Design the vessel of a travel coffee percolator that heats 600 mL and pours cleanly, 50,000 a year. Heights are from the underside of its floor, on the axis. A heater neck 28 mm across passes through the centre; its flange clamps the floor with 600 to 700 N and needs bare metal for heat and earth. A base ring bears underneath between radii 43.5 and 45 mm. The coffee basket, 88 mm across, hangs from 98 to 123 mm, and a lid with a rolled edge of 99 to 103 mm diameter rests on the rim just above; sprung tongues under it grip a 98 mm bore at 111 mm. Two M4 handle screws enter the back wall at 31 and 100 mm, the lower one pulling with up to 26 N. The floor must lead heat to a thermostat 32 mm off centre. Contents reach boiling point.

Heat must travel along the floor and the vessel is carried in a bag, so I choose aluminium 3003, 1 mm thick. The body is 100 mm across and 125 mm high, which puts the rim just above the basket. Under the basket there is π × 49² × 97 = 732 mL, enough for 600 mL and the heater.

A flat blank for this cup is about 245 mm across, 2.45 times the body, so it needs redrawing: three draws, with the lip and rim band struck in the last. The V lip starts 7 mm up and grows to about 12 mm at the rim, so it fades into the wall. The top 5 mm steps outward by 0.8 mm in all; each step widens toward the mouth and leaves the die. A 5 mm corner keeps the floor flat to radius 45 mm for the base.

The 28.4 mm heater hole and the two 4.5 mm screw holes are pierced after drawing. Paint goes outside only, with the floor masked.

CAD program (CadQuery, mm):

```python
"""Pot."""

from math import cos, radians, sin
import cadquery as cq

PLAY = 0.4
POT_R, POT_H, POT_T, POT_CORNER = 50, 125, 1, 5
BAND_H, BAND_STEP, BAND_RAMP = 5.2, 0.5, 0.7
LINES, LINE_STEP, LINE_RAMP = 2, 0.15, 0.2  # the band's fine grooves are steps that leave the die
LIP_OUT, LIP_FROM, LIP_SPREAD = 11.5, 7, 28  # reach at the rim, height where the crease fades, degrees to each side
NOSE_SPREAD, NOSE_SHARE = 1.5, 0.96  # where the round nose begins: degrees, share of the reach
SCREW_HOLE_D = 4.5
HANDLE_SCREWS_Z = (65, 134)
BASE_H = 34
SHELL_R = 14
FLOOR_HOLE_D = 2 * SHELL_R + PLAY


def polar(r, angle):
    return r * cos(radians(angle)), r * sin(radians(angle))


def pot_section(z, lip, grow):
    """The pot's outline at height z: a circle drawn out into a V with a round nose."""
    root = cq.Vector(*polar(POT_R, LIP_SPREAD - 90))
    cheek = cq.Vector(*polar(POT_R + NOSE_SHARE * lip, NOSE_SPREAD - 90))
    flank = cq.Edge.makeTangentArc(root, cq.Vector(root.y, -root.x), cheek)
    right = []
    for u in (0, 0.5, 1):
        p, t = flank.positionAt(u), flank.tangentAt(u)
        right.append((p.x - t.y * grow, p.y + t.x * grow))
    left = [(-x, y) for x, y in reversed(right)]
    return (
        cq.Workplane("XY", origin=(0, 0, z))
        .moveTo(*right[0])
        .threePointArc(right[1], right[2])
        .tangentArcPoint(left[0], relative=False)
        .threePointArc(left[1], left[2])
        .threePointArc((0, POT_R + grow), right[0])
        .close()
        .val()
    )


def pot_form(inset, height=POT_H):
    """The pot as a solid: its outside, or with an inset the room in it."""
    band = POT_H - BAND_H
    rows = [(band - BAND_RAMP, LIP_OUT, 0), (band, LIP_OUT, BAND_STEP)]
    for k in range(1, LINES + 1):
        z, step = band + k * BAND_H / (LINES + 1), BAND_STEP + k * LINE_STEP
        rows += [(z - LINE_RAMP, LIP_OUT, step - LINE_STEP), (z, LIP_OUT, step)]
    rows.append((height, *rows[-1][1:]))

    # the round outline where the crease fades starts at the lip's left root
    left_root = (*polar(1, -90 - LIP_SPREAD), 0)
    outline = cq.Workplane(cq.Plane((0, 0, LIP_FROM), left_root, (0, 0, -1))).circle(POT_R - inset)
    sections = [outline.val()] + [pot_section(z, lip, step - inset) for z, lip, step in rows]
    wall = cq.Solid.makeLoft(sections, True)
    return (
        outline.extrude(LIP_FROM - inset)
        .faces("<Z")
        .edges()
        .fillet(POT_CORNER - inset)
        .union(cq.Workplane(obj=wall))
    )


floor_hole = cq.Workplane("XY").circle(FLOOR_HOLE_D / 2).extrude(POT_T)
screw_holes = (
    cq.Workplane("XZ", origin=(0, POT_R, 0))
    .pushPoints([(0, z - BASE_H) for z in HANDLE_SCREWS_Z])
    .circle(SCREW_HOLE_D / 2)
    .extrude(2 * POT_T, both=True)
)

pot = pot_form(0).cut(pot_form(POT_T, POT_H + 1)).cut(floor_hole).cut(screw_holes)

result = pot
```
